- The main load floor of a small carrier, with a central opening for a removable hatch.
- Datum: the panel's centre; x across, y along, in mm.
- Steel supports under it: rails at x ±445 (38 wide), cross tubes between the rails at y ±360 and ±697 (32 wide), and stub tubes outward from the rails at y 0 and ±516 (32 wide). M5 threads at x ±445, y ±190 and ±630, and at x ±200, y ±360.
- Neighbours: side panels begin at x ±633, save for tabs that reach in to x ±620.5 at y ±495 to ±535; end panels begin at y ±701. Rain must drain between them.
- Lifting pockets at the four corners, x 488 to 633 and y 535 to 697, must let a shackle in at their middle.
- Hatch: octagon, 636 across flats, flush. A support ring under its edge takes four M5 screws at radius 350, on the diagonals.
- Load: 12 kN at the worst jolt, spread evenly; nothing may stand above the surface.
- 25 a year.

Spread over 1,238 × 1,386 mm, 12 kN is 7 kPa. Clear of the hatch, the widest unsupported strip between the cross tubes is 305 mm. In 3.42 mm sheet that bends to 0.007 × 305² / 8 ÷ (3.42² / 6) = 42 MPa, under a third of the yield of 5052-H32. Outside the rails the sheet overhangs by 155 mm; even without the stub tubes that gives 0.007 × 155² / 2 ÷ (3.42² / 6) = 43 MPa. The thickness also holds an M5 countersink, 2.35 mm deep, so all 16 screws lie flush.

It is one flat laser-cut sheet. Its sides stop 14 mm short of the side panels, 1.5 mm at their tabs, and its ends 8 mm short of the end panels. The side slots are the drains. The end slots lie over the cross tubes at y ±697, which close them below, so they are only gutters, 3.4 mm deep, that lead the rain outward past the rails to the corners.

The corners are cut away over the pockets. At each pocket's inner corner I leave a 48 × 62 mm triangle of sheet, which replaces a sharp 90 degree inside corner, where a crack would start, with two blunt ones.

The opening is 639 mm across flats, 1.5 mm clear of the hatch all round, with rounded corners.

CAD program (CadQuery, mm):

```python
"""Centre deck. The panel's centre lies at x = 0, y = 90, and its top face at z = 896."""

import math

import cadquery as cq

DECK_T = 3.42
HEIGHT = 896
DECK_Y, PANEL_X, PANEL_L = 90, 619, 1386  # the centre panel
SLOT, DECK_GAP = 14, 8  # drain slots along and across the centre panel
POCKET_W, POCKET_L, POCKET_CLIP = 145, 162, (48, 62)
HATCH, HATCH_GAP, RING_SCREW = 636, 1.5, 350
STRUT_X = 445
TOP = HEIGHT - DECK_T
BEAM_Y, BEAM_SCREW_X = (-940, -270, 450, 950), 200
TOP_RAIL_SCREWS = (-970, -650, -540, -100, 280, 720, 835, 1055)
SINK_HOLE, SINK_D = 6.5, 11.2  # ISO 10642 M5 in the decks


def both(points):
    """Each point and its twin on the other side."""
    return [q for x, y in points for q in ((x, y), (-x, y))]


def ring(radius, count, start):
    """Points evenly spread on a circle about the origin, the first at the start angle."""
    angles = [math.radians(start + 360 / count * k) for k in range(count)]
    return [(radius * math.cos(a), radius * math.sin(a)) for a in angles]


DECK_SCREWS = both([*[(STRUT_X, y) for y in TOP_RAIL_SCREWS], *[(BEAM_SCREW_X, y) for y in BEAM_Y]])
DECK_ENDS = [DECK_Y + way * (PANEL_L / 2 + DECK_GAP) for way in (-1, 1)]
RING_SCREWS = [(x, DECK_Y + y) for x, y in ring(RING_SCREW, 4, 45)]
CENTRE_SCREWS = [(x, y) for x, y in DECK_SCREWS if DECK_ENDS[0] < y < DECK_ENDS[1]]


def octagon(flats):
    return (
        cq.Workplane("XY", origin=(0, DECK_Y, TOP))
        .polyline(ring(flats / 2 / math.cos(math.radians(22.5)), 8, 22.5))
        .close()
        .extrude(DECK_T)
        .edges("|Z")
        .fillet(flats / 2 - HATCH / 2 + 40)
    )


POCKET_X = PANEL_X + SLOT  # the pockets' outer edge, and the side panels' inner one

x, y, (cx, cy) = POCKET_X - POCKET_W, PANEL_L / 2 + DECK_GAP / 2 - POCKET_L, POCKET_CLIP
quarter = [(PANEL_X, y), (x + cx, y), (x, y + cy), (x, PANEL_L / 2)]
half = [(a, -b) for a, b in quarter[::-1]] + quarter

deck = (
    cq.Workplane("XY", origin=(0, DECK_Y, TOP))
    .polyline(half + [(-a, b) for a, b in half[::-1]])
    .close()
    .extrude(DECK_T)
    .cut(octagon(HATCH + 2 * HATCH_GAP))
    .copyWorkplane(cq.Workplane("XY", origin=(0, 0, HEIGHT)))
    .pushPoints(CENTRE_SCREWS + RING_SCREWS)
    .cskHole(SINK_HOLE, SINK_D, 90)
)

result = deck
```
